A delivery robot's trays, screen and covers all hang on two posts, 178 mm apart, that stand on a deck 358 mm above the floor and end under a lid at 998 mm. Tray arms bolt to each post's outer face and must come level at fixed heights, with a 4 mm pin at 258, 292, 436, 470, 578 and 630 mm above the deck; other brackets fix to front and rear at heights that may change from order to order, while two M5 screws, 20 mm apart fore and aft, enter the foot and one, in line with the front one, enters the top. Together the posts take 94 N m fore and aft at the deck, a laser scanner between them wants them narrow, and 20 are needed a year.

Brackets at changing heights call for slots rather than drilled holes. I use stock 20 x 40 mm slotted profile, sawn to 640 mm.

- **Way round:** the 40 mm side runs fore and aft, where the moment acts. The section has about 2,500 mm³ that way, so 47 N m gives 19 MPa.
- **Slots:** two on each wide face and one on each narrow face, 6.2 mm at the mouth, take M5 slot nuts. The outer pair holds the arms; the front and rear slots hold the other brackets.
- **Ends:** the profile's two 4.2 mm ports lie 20 mm apart and are tapped M5, 20 mm deep, at both ends. No end plates are needed.
- **Pin holes:** slot nuts clamp but do not set a height. Six 4.1 mm holes go through the 2 mm wall between the outer slots, drilled in a jig, so that arms come level and cannot slide down.

The model, in CadQuery:

```python
"""Spine upright."""

import cadquery as cq

DECK_TOP = 358
SPINE_W, SPINE_D, SPINE_PORT, SPINE_TAP = 20, 40, 4.2, 20  # 20 x 40 profile
SLOT, SLOT_LIP, SLOT_W, SLOT_SIDE, SLOT_DEEP = 6.2, 1.6, 11, 3.4, 6.1  # slot 6
TRAY_Z, TRAY_PITCH = 640, 178
RIMS = [TRAY_Z + k * TRAY_PITCH for k in range(3)]
ARM_SCREW_Z = (-24, 10)
SHELF_SCREW_Z = (-60, -8)
HEAD_TOP = 998
SPINE_L = HEAD_TOP - DECK_TOP
PIN_HOLE = 4.1
BOTH = (-1, 1)

SPINE_PORTS = [(0, end * SPINE_D / 4) for end in BOTH]


def spine_section():
    floor = SLOT_W / 2 - (SLOT_DEEP - SLOT_SIDE)
    groove = [(0, SLOT / 2), (-SLOT_LIP, SLOT / 2), (-SLOT_LIP, SLOT_W / 2), (-SLOT_SIDE, SLOT_W / 2), (-SLOT_DEEP, floor)]
    groove += [(x, -y) for x, y in groove[::-1]]
    core = [(-8, -2.6), (-5.6, -2.6), (-2.5, -5.8), (2.5, -5.8), (5.6, -2.6), (8, -2.6), (8, 2.6), (5.6, 2.6), (2.5, 5.8), (-2.5, 5.8), (-5.6, 2.6), (-8, 2.6)]
    mouths = [cq.Location((side * SPINE_W / 2, y, 0), (0, 0, 1), 90 - 90 * side) for side in BOTH for _, y in SPINE_PORTS]
    mouths += [cq.Location((0, end * SPINE_D / 2, 0), (0, 0, 1), 90 * end) for end in BOTH]
    return (
        cq.Sketch()
        .rect(SPINE_W, SPINE_D)
        .vertices()
        .fillet(1.5)
        .reset()
        .push(mouths)
        .polygon(groove + groove[:1], mode="s")
        .reset()
        .polygon(core + core[:1], mode="s")
        .push(SPINE_PORTS)
        .circle(SPINE_PORT / 2, mode="s")
        .reset()
    )


ARM_PIN_Z = [rim + z for rim, heights in zip(RIMS, (ARM_SCREW_Z, ARM_SCREW_Z, SHELF_SCREW_Z)) for z in heights]

upright = cq.Workplane("XY").placeSketch(spine_section()).extrude(SPINE_L)
for end in ("<Z", ">Z"):
    upright = upright.faces(end).workplane(origin=(0, 0, 0)).pushPoints(SPINE_PORTS).hole(5, SPINE_TAP)

pin_holes = (
    cq.Workplane("YZ", origin=(SPINE_W / 2, 0, 0))
    .pushPoints([(0, z - DECK_TOP) for z in ARM_PIN_Z])
    .circle(PIN_HOLE / 2)
    .extrude(-SPINE_W / 4)
)

result = upright.cut(pin_holes)
```
